Design the right-hand end wall of a ventilated solvent bench, 40 a year. Sizes are (back from the apron, up from the floor) in mm.

The bent front panel ends against it, its outside running (0, 905), (0, 705), (105, 398), (105, 24). The head's front face is at 535 and its roof at 1,549. The rim and the head's top front edge have 9.5 outside radii. The back is at 965. Ahead of the head nothing may stand above the rim, so that people can reach in.

The wall seals the exhaust plenum, the spill basin and the head, and carries up to 1.8 kN, half the full bench. The frame stops at 403.

It holds:
- M16 cord gland (800, 1,425)
- M12 breaker (740, 1,425)
- 63 mm gauges (700, 1,485) and (610, 1,485)
- 22 mm units (640, 1,385) and (700, 1,385)
- M5 press-in earth stud (590, 1,420)

Solvent vapour is present, so the head, which houses the electrical fittings, is purged with nitrogen and kept 130 Pa above the room.

One flat plate does the whole job: it closes the ends of the bent panels and acts as the upright above the frame. Its outline follows the panels' outside faces, so each panel butts against it and can be seam welded. The corners are rounded to match the bends. In front of the head the edge drops to the rim at 905 mm and leaves the working space open.

I use 2 mm 304. Level with the two gauges, 430 − 127 = 303 mm of plate is left, so 1.8 kN gives 1,800 / (303 × 2) = 3 MPa. Strength is ample; the thickness is there for a flat wall and sound welds.

Laser cutting makes the outline and all seven holes in one go, with no bends. The fittings' holes are 0.5 mm over their threads; each fitting goes in with a gasket, so that the head holds its nitrogen. The earth stud's hole is 5 mm, for pressing in. Between the two gauge holes 26.5 mm of metal remains. The plate is passivated after welding.

The model, in CadQuery:

```python
"""Right side."""

import cadquery as cq

DEPTH = 965
HEIGHT = 1549
SHEET = 1.5
PLATE = 2
BEND_R = 2
NOSE_R = 8
SKIRT_Z = 24
KNEE_Z = 398
APRON_Z = 705
RIM_Z = 905
TOE_Y = 105
HEAD_Y = 535
FRONT_LINE = [(0, RIM_Z, NOSE_R), (0, APRON_Z), (TOE_Y, KNEE_Z), (TOE_Y, SKIRT_Z)]
CLEAR = {4: 4.5, 5: 5.5, 6: 6.6, 12: 12.5, 16: 16.5, 22: 22.5, 63: 63.5}
GLAND_AT, BREAKER_AT, GAUGE_AT, MONITOR_AT = (800, 1425), (740, 1425), (700, 1485), (610, 1485)
STOP_AT = (640, 1385)
BUZZER_AT = (700, 1385)
PANEL_BOND_AT = (590, 1420)


def cheek(line, bends):
    """Outline of a plate that closes the end of a bent sheet, rounded where that is bent."""
    points = [p[:2] for p in line]
    outline = cq.Sketch().polygon(points + points[:1])
    for p in bends:
        corner = cq.selectors.NearestToPointSelector((p[0], p[1], 0))
        radius = (p[2] if len(p) > 2 else BEND_R) + SHEET
        outline = outline.vertices(corner).fillet(radius).reset()
    return outline


def side(*holes):
    line = [(DEPTH, SKIRT_Z), (DEPTH, HEIGHT), (HEAD_Y, HEIGHT, NOSE_R), (HEAD_Y, RIM_Z), *FRONT_LINE]
    part = cq.Workplane("YZ").placeSketch(cheek(line, line[2:-1])).extrude(PLATE)
    for at, d in holes:
        part = part.cut(cq.Workplane("YZ").center(*at).circle(d / 2).extrude(PLATE))
    return part


result = side((GLAND_AT, CLEAR[16]), (BREAKER_AT, CLEAR[12]), (GAUGE_AT, CLEAR[63]), (MONITOR_AT, CLEAR[63]), (STOP_AT, CLEAR[22]), (BUZZER_AT, CLEAR[22]), (PANEL_BOND_AT, 5))
```
